Liquid and broken glass from a reaction cavity fall down a neck into this pot, which the user takes off by hand to empty. Datum: the shoulder of the fixed head above it, measuring downward.

- The head has a spigot 10 mm long with an M60 × 1.5 outside thread. Above the thread sits an O-ring of 2.5 mm cord in a groove 57 mm across, which runs from the datum to 3.15 mm below it.
- The neck ends 11 mm below the datum.
- The pot must hold 40 mL below the neck's end.
- A tray slides past underneath, 34 mm below the datum. With the tray out, the floor is at 46 mm, and the pot must drop clear of the neck and leave sideways.
- Hot solvents; gas at up to 4 bar if the outlet blocks.
- 300 a year.

Height is the tight dimension. The pot must drop more than 11 mm to clear the neck, above a floor at 46 mm, so it can't be taller than 35 mm. At 32 mm it has 3 mm in hand and stays 2 mm above the passing tray.

The bore is 58.4 mm and the floor 2.5 mm thick, which leaves 18.5 mm below the neck: 2,680 mm² × 18.5 mm = 50 mL. At 4 bar the floor sees 0.75 × 0.4 × 29.2²/2.5² = 41 MPa, low for stainless steel.

It is bored and threaded from 303 bar, with no weld to corrode. The mouth opens to 61 mm above the thread and squeezes the O-ring to 2 mm, or 20%. The ring seals on its side, so hand tightness is enough. Before the pot goes on, the ring stands 57 + 2 × 2.5 = 62 mm across, so with a lead-in to 61.8 mm the rim's edge could cut it. The lead-in therefore opens to 62.4 mm at the rim, over a height of 1.2 mm, and both its edges are rounded by 0.2 mm. It can't be much higher: squeezed to 2 mm, the ring is 2.9 mm wide, so its middle may lie only 1.4 mm below the datum, and must bear on the straight wall. The 66 mm outside suits a hand.

The part in build123d (millimetres):

```python
"""Catch pot.  With the waste tray out it is unscrewed by hand, and the cavity is brushed through from the mouth.
Here z counts up from the bench; the datum, the head's shoulder, is at z = 70."""

from build123d import *

POT_D = 66
POT_Z = 38
POT_RIM = 70
POT_FLOOR = 2.5
POT_THREAD = 60
POT_BORE = 58.4
POT_SPIGOT = 10
POT_GLAND = (61, 3.15)


def outline(corners, plane=Plane.XY, radius=0):
    """A polygon on a plane; a corner's third number, or else radius, rounds it."""
    with BuildSketch(plane) as sketch:
        Polygon(*[c[:2] for c in corners], align=None)
        for corner in corners:
            if r := (corner[2] if len(corner) > 2 else radius):
                fillet(sketch.vertices().sort_by_distance((*corner[:2], 0))[0], r)
    return sketch.sketch


def turned(profile, mode=Mode.ADD):
    """Revolves (radius, z) about the z axis."""
    revolve(outline(profile, Plane.XZ), Axis.Z, mode=mode)


r, thread, mouth, land = POT_D / 2, POT_THREAD / 2, POT_GLAND[0] / 2, POT_RIM - POT_GLAND[1] - 0.3
bore, end = POT_BORE / 2, POT_RIM - POT_SPIGOT - 2
with BuildPart() as pot:
    turned([(0, POT_Z), (r - 1, POT_Z), (r, POT_Z + 1), (r, POT_RIM), (mouth + 0.7, POT_RIM, 0.2), (mouth, POT_RIM - 1.2, 0.2), (mouth, land), (thread, land), (thread, end), (bore, end), (bore, POT_Z + POT_FLOOR), (0, POT_Z + POT_FLOOR)])  # the lead-in opens wider than the free O-ring, and ends above its middle

result = pot.part
```
